- The left side of a reception robot's body: a visible skin that carries no load from the arm.
- Datum: the body's axis at the floor; x left, y back, in mm.
- It fills the gap between a base band that ends at z 74 and a cap that starts at z 949. Both are round there, with radius 256 and 109; the waist is at radius 102.
- The rear cover's edge is at x 64.5. The front panels are 3 thick; this part must close the joint behind their edges, and slide in from the side.
- A laser scanner looks out between z 199 and 220, forward of y 27.
- The arm's steel tube, 25 square, passes at y 7.5, z 903, and must not touch.
- Lugs bonded inside hold it: two at its foot, screwed to the steel base plate, and two at z 600 and 876, screwed to the mast through upright slots that let it grow.
- Indoors, within 10 °C of assembly temperature. 200 a year.

The skin is 873 mm high and carries nothing, and 200 a year would not repay an injection tool of that size. I form it from ABS sheet with a 3 mm wall, then trim and paint it.

The edge stops at x 65.5, short of the middle plane, so the form comes off its mould sideways. This also leaves a 1 mm seam at the rear cover, matching those at band and cap. A change of 10 °C moves its height about 0.7 mm against the steel frame, which the seam at the cap takes up.

Toward the front, the skin is flattened and runs at least 5 mm on behind the front panels, with 0.5 mm of air. The lap hides small errors in two formed edges, which a butt joint would show.

The scanner's slot is cut from z 199 to 220 with corners of 3.5 mm. A 29 mm square opening leaves the arm's tube at least 1.5 mm all round.

CAD program (build123d, mm):

```python
"""Left shell."""

import math
from bisect import bisect
from functools import cache
from build123d import *

WALL = 3  # formed ABS
SEAM = 1
BASE_R = 257
BAND_TOP = 74
SKIN_LOW, SKIN_TOP = BAND_TOP + SEAM, 948
KNEE_R, KNEE_Z, FLARE_R, SHOULDER_R = 100, 300, 420, 109  # cone and column meet at the knee, blended by the flare
FRONT_FULL = 0.92
FRONT_SEAM = [(60, 162), (199, 109), (260, 95), (320, 82), (380, 72), (450, 65), (520, 60), (620, 58), (970, 58)]  # height, distance ahead of the axis
LAP_IN, LAP_OUT = 3.5, 6  # the front panels' edges lie so far inside and ahead of that line
LAP = 5
LAP_GAP = 0.5
SLOT_LOW, SLOT_TOP, SLOT_END, SLOT_CORNER = 199, 220, 27, 3.5
REAR_HALF = 65  # half the width of the rear cover, behind which the battery slides out
FLIPPER_Z = 903
TENON_WAY = 29
NECK_Y = 18
MAST_D = 60
MAST_CORNER = 4
MAST_Y = NECK_Y
STUB_W = 30
STUB_CORNER = 4
STUB_Y = MAST_Y - MAST_D / 2 + MAST_CORNER + STUB_W / 2


def sin(angle):
    return math.sin(math.radians(angle))


def cos(angle):
    return math.cos(math.radians(angle))


def tan(angle):
    return math.tan(math.radians(angle))


CONE = math.degrees(math.atan2(BASE_R - KNEE_R, KNEE_Z - SKIN_LOW))
COLUMN = math.degrees(math.atan2(SHOULDER_R - KNEE_R, SKIN_TOP - KNEE_Z))
FLARE_LEG = FLARE_R * tan((CONE + COLUMN) / 2)
FLARE_CENTRE = (KNEE_R + FLARE_LEG * sin(CONE) + FLARE_R * cos(CONE), KNEE_Z - FLARE_LEG * cos(CONE) + FLARE_R * sin(CONE))


def flare_ends(inset):
    return FLARE_CENTRE[1] - (FLARE_R + inset) * sin(CONE), FLARE_CENTRE[1] + (FLARE_R + inset) * sin(COLUMN)


def skin_radius(z, inset=0):
    """The radius of cone, flare and column, so far under the surface."""
    low, high = flare_ends(inset)
    if z < low:
        return KNEE_R + (KNEE_Z - z) * tan(CONE) - inset / cos(CONE)
    if z > high:
        return KNEE_R + (z - KNEE_Z) * tan(COLUMN) - inset / cos(COLUMN)
    return FLARE_CENTRE[0] - math.sqrt((FLARE_R + inset) ** 2 - (FLARE_CENTRE[1] - z) ** 2)


@cache
def round_skin(inset=0, past=0):
    """The round body from which side shells and rear cover are cut; past lengthens it at both ends."""
    low, high = flare_ends(inset)
    foot, a, b, c, top = [(skin_radius(z, inset), z) for z in (SKIN_LOW - past, low, KNEE_Z, high, SKIN_TOP + past)]
    with BuildPart() as body:
        with BuildSketch(Plane.XZ.rotated((0, 0, -90))):
            with BuildLine():
                Polyline(c, top, (0, top[1]), (0, foot[1]), foot, a)
                ThreePointArc(a, b, c)
            make_face()
        revolve(axis=Axis.Z)
    return body.part


def seam_ahead(z):
    """How far ahead of the axis the front seam runs: a smooth curve through FRONT_SEAM."""
    rates = [(b[1] - a[1]) / (b[0] - a[0]) for a, b in zip(FRONT_SEAM, FRONT_SEAM[1:])]
    slopes = [rates[0], *(2 * p * q / (p + q) if p * q > 0 else 0 for p, q in zip(rates, rates[1:])), rates[-1]]
    k = min(max(bisect([row[0] for row in FRONT_SEAM], z) - 1, 0), len(rates) - 1)
    (z0, a), (z1, b) = FRONT_SEAM[k], FRONT_SEAM[k + 1]
    h = z1 - z0
    t = (z - z0) / h
    return (1 + 2 * t) * (1 - t) ** 2 * a + t * (1 - t) ** 2 * h * slopes[k] + t * t * (3 - 2 * t) * b + t * t * (t - 1) * h * slopes[k + 1]


def front_edge(z):
    """Half the width of the front panels."""
    return math.sqrt(skin_radius(z) ** 2 - seam_ahead(z) ** 2) - LAP_IN


def front_arc(z, inset=0):
    """The centre (y) and the radius of the front panels' section, so far under the surface."""
    crown = FRONT_FULL * skin_radius(z)
    rise = crown - seam_ahead(z) - LAP_OUT
    radius = (front_edge(z) ** 2 + rise ** 2) / (2 * rise)
    slope = FRONT_FULL * (skin_radius(z + 0.5) - skin_radius(z - 0.5))
    return radius - crown, radius - inset * math.hypot(1, slope)


def heights(low, high, step=25):
    count = max(round((high - low) / step), 4)
    return [low + (high - low) * k / count for k in range(count + 1)]


UNDER_FRONT = WALL + LAP_GAP


@cache
def side_skin(inset=0, past=0):
    """The round body, flattened where the side shells turn in under the front panels."""
    sections = []
    for z in heights(SKIN_LOW - past - 5, SKIN_TOP + past + 5):
        y, r = front_arc(z, UNDER_FRONT + inset)
        sections.append(Wire.make_circle(r, Plane(origin=(0, y, z), x_dir=(0, 1, 0), z_dir=(0, 0, 1))))
    with BuildPart() as body:
        add(round_skin(inset, past))
        add(Solid.make_loft(sections), mode=Mode.INTERSECT)
    return body.part


def lap_ahead(z):
    """How far ahead of the axis the side shells end, except round the waist, where the cut at x 65.5 ends them sooner."""
    return seam_ahead(z) + LAP_OUT + LAP


def side_outline():
    """A side shell seen along x, as (y, z): the edge of its lap, the scanner's slot, and the way for the arm's tube."""
    with BuildSketch() as outline:
        with BuildLine():
            seam = Spline(*[(-lap_ahead(z), z) for z in heights(SKIN_LOW - 10, SKIN_TOP + 10)])
            Polyline(seam @ 1, (2 * BASE_R, SKIN_TOP + 10), (2 * BASE_R, SKIN_LOW - 10), seam @ 0)
        make_face()
        with Locations((SLOT_END, SLOT_LOW)):
            RectangleRounded(BASE_R, SLOT_TOP - SLOT_LOW, SLOT_CORNER, align=(Align.MAX, Align.MIN), mode=Mode.SUBTRACT)
        with Locations((STUB_Y, FLIPPER_Z)):
            RectangleRounded(TENON_WAY, TENON_WAY, STUB_CORNER, mode=Mode.SUBTRACT)
    return outline.sketch


@cache
def make_left_shell():
    with BuildPart() as shell:
        add(side_skin())
        add(side_skin(WALL, 5), mode=Mode.SUBTRACT)
        extrude(Plane.YZ.offset(REAR_HALF + SEAM / 2) * side_outline(), BASE_R, dir=(1, 0, 0), mode=Mode.INTERSECT)
    return shell.part


result = make_left_shell()
```
